A submersible that dives to 610 m is short of lift at its stern, and at least 45 kg more is wanted in a gap behind the last buoyancy board, whose aft face is flat and free. Measured from the hull's axis, the gap lies between two upright plates with their inner faces 760 mm to each side, above a height of 520 mm and below girders at 910 mm, and a thruster's duct begins 200 mm behind the board. A transfer trunk comes in along the axis and needs a radius of 590 mm kept free, while hoses need both upper corners, beyond 550 mm sideways and above 650 mm. One piece a year.

Lift at 610 m calls for a solid that doesn't crush, so this is syntactic foam of 350 kg/m³, rated for 1000 m. Each litre lifts 1.025 - 0.35 = 0.675 kg.

For a single piece I rout it from a 170 mm board, which leaves 30 mm to the thruster's duct. The outline fills the gap but for 4 mm at each end: it is 1512 mm wide, from 520 to 890 mm above the axis. An arc of 590 mm radius is cut out of the underside for the trunk. Both upper corners are cut back to 550 mm sideways and 650 mm up for the hoses, with 30 mm radii inside that a router bit can follow.

That leaves 0.435 m² × 0.17 m = 74 l, or 50 kg of lift. The fore face is flat and takes the bond, which also keeps the piece from shifting sideways. At the gap's full 1520 mm it would have no play for plates that are welded in place and painted, and might not go in. That's why the end of each wing stops 4 mm short of its plate, which costs only 0.2 l, or 0.1 kg of lift.

The part in FreeCAD (millimetres):

```python
"""Short stern float, between the upright plates. The origin is on the hull's axis, Y is up and Z runs aft from the last board; the heights below count from 1730 under the axis."""

import FreeCAD as App
import Part
from FreeCAD import Vector

AXIS_Z = 1730
FLOAT_T = 170
FLOAT_GAP = 4  # play at each upright plate
STERN_FLOAT_ZS = (1295, 2620)
STERN_FORK_Z = 2250
STERN_HOSE_ROOM = (550, 2380)
GATE_Y = 590
STERN_PLATE_Y = 760


low = STERN_FORK_Z

high, (y, z) = STERN_FLOAT_ZS[1], STERN_HOSE_ROOM
board = Part.makeBox(
    2 * (STERN_PLATE_Y - FLOAT_GAP), high - low, FLOAT_T,
    Vector(FLOAT_GAP - STERN_PLATE_Y, low - AXIS_Z, 0),
)
board = board.cut(Part.makeCylinder(GATE_Y, FLOAT_T))

width, height = 2 * (STERN_PLATE_Y - y), 2 * (high - z)
for x in (-STERN_PLATE_Y, STERN_PLATE_Y):
    room = Part.makeBox(width, height, FLOAT_T, Vector(x - width / 2, z - AXIS_Z, 0))
    room = room.makeFillet(30, [e for e in room.Edges if e.BoundBox.ZLength > FLOAT_T / 2])
    board = board.cut(room)

result = board.removeSplitter()
Part.show(result)
```
